- Outer sheet of a long guard door that swings up on a horizontal hinge. Operators watch the machine through it.
- Datum: the middle of the hinge axis, door hanging shut. Free width between the side covers is 2,747 mm; the sill below is 720 mm down.
- A welded tube frame stiffens it from behind: 19 mm tubes round the edge, and 50.8 mm high rails centred 63 and 608 mm down.
- Outside: two clear panes, 470 × 480 mm, M4 screws on 444 × 454 mm, centred 519 mm either side and 335 mm down.
- Inside: one sign pane, 465 × 256 mm, M4 screws on 360 × 170 mm, at the middle and 335 mm down.
- Two handles, M5 screws 120 mm apart, centred 150 mm either side and 490 mm down.
- Gas struts carry the door, so weight counts.
- 80 a year.

With a tube frame behind it, the skin only has to close the opening, so it can be thin. I use 1.21 mm DC01, left flat. After the windows are cut out it weighs 1.54 m² × 1.21 × 7.85 = 14.6 kg.

It measures 2,740 × 700 mm and starts 8 mm below the hinge axis. That leaves 3.5 mm at each side and 12 mm above the sill.

Each clear pane covers two windows, 198 × 430 mm, with a 22 mm bar between them that supports the sheet. The pane's screws fall 12 to 13 mm outside the openings and about 20 mm clear of the rails, so nuts fit behind. The sign gets a 300 × 120 mm window.

There are twelve 4.5 mm holes for panes and four 5.5 mm holes for handles. A turret punch makes outline, windows and holes with standard tools. The skin is welded to its frame and then powder coated.

The model, in build123d:

```python
"""Lift door skin, hanging shut. The origin is level with the middle of the hinge axis but 26 mm in front of it, on the sheet's inner face; y points up and z outward."""

from build123d import *

BOTH = (-1, 1)
CUT = Mode.SUBTRACT
THIN = 1.21
CLEARANCE = {3: 3.4, 4: 4.5, 5: 5.5, 6: 6.6, 8: 9, 10: 11}
LIFT_LENGTH = 2740
LIFT_WIDTH = 700
LIFT_DROP = 8
WINDOW_X, WINDOW_V, WINDOW_WIDTH, WINDOW_HEIGHT, WINDOW_PITCH = 519, -335, 198, 430, 220
PANE_SCREWS = (444, 454)
SIGN_SCREWS = (360, 170)
SIGN_WINDOW = (300, 120)
BOW_X = 150
BOW_V = -490
BOW_SCREWS = 120


def row(count, pitch):
    return [(k - (count - 1) / 2) * pitch for k in range(count)]


def corners(width, height, x=0, y=0):
    return [(x + i * width / 2, y + j * height / 2) for i in BOTH for j in BOTH]


def level(points, z):
    return [(x, y, z) for x, y in points]


PANE_POINTS = [p for s in BOTH for p in corners(*PANE_SCREWS, s * WINDOW_X, WINDOW_V)] + corners(*SIGN_SCREWS, 0, WINDOW_V)
BOW_POINTS = [(s * BOW_X + x, BOW_V) for s in BOTH for x in row(2, BOW_SCREWS)]


def pad(width, depth, z0, z1, at=((0, 0),), r=0, mode=Mode.ADD):
    with BuildSketch(Plane.XY.offset(z0)) as sketch:
        with Locations(*at):
            RectangleRounded(width, depth, r) if r else Rectangle(width, depth)
    extrude(sketch.sketch, z1 - z0, mode=mode)


def boss(d, z0, z1, at=((0, 0),), mode=Mode.ADD):
    with Locations(*level(at, (z0 + z1) / 2)):
        Cylinder(d / 2, abs(z1 - z0), mode=mode)


with BuildPart() as part:
    pad(LIFT_LENGTH, LIFT_WIDTH, 0, THIN, [(0, -LIFT_DROP - LIFT_WIDTH / 2)])
    pad(WINDOW_WIDTH, WINDOW_HEIGHT, 0, THIN, [(s * WINDOW_X + x, WINDOW_V) for s in BOTH for x in row(2, WINDOW_PITCH)], mode=CUT)
    pad(*SIGN_WINDOW, 0, THIN, [(0, WINDOW_V)], mode=CUT)
    boss(CLEARANCE[4], 0, THIN, PANE_POINTS, CUT)
    boss(CLEARANCE[5], 0, THIN, BOW_POINTS, CUT)

result = part.part
```
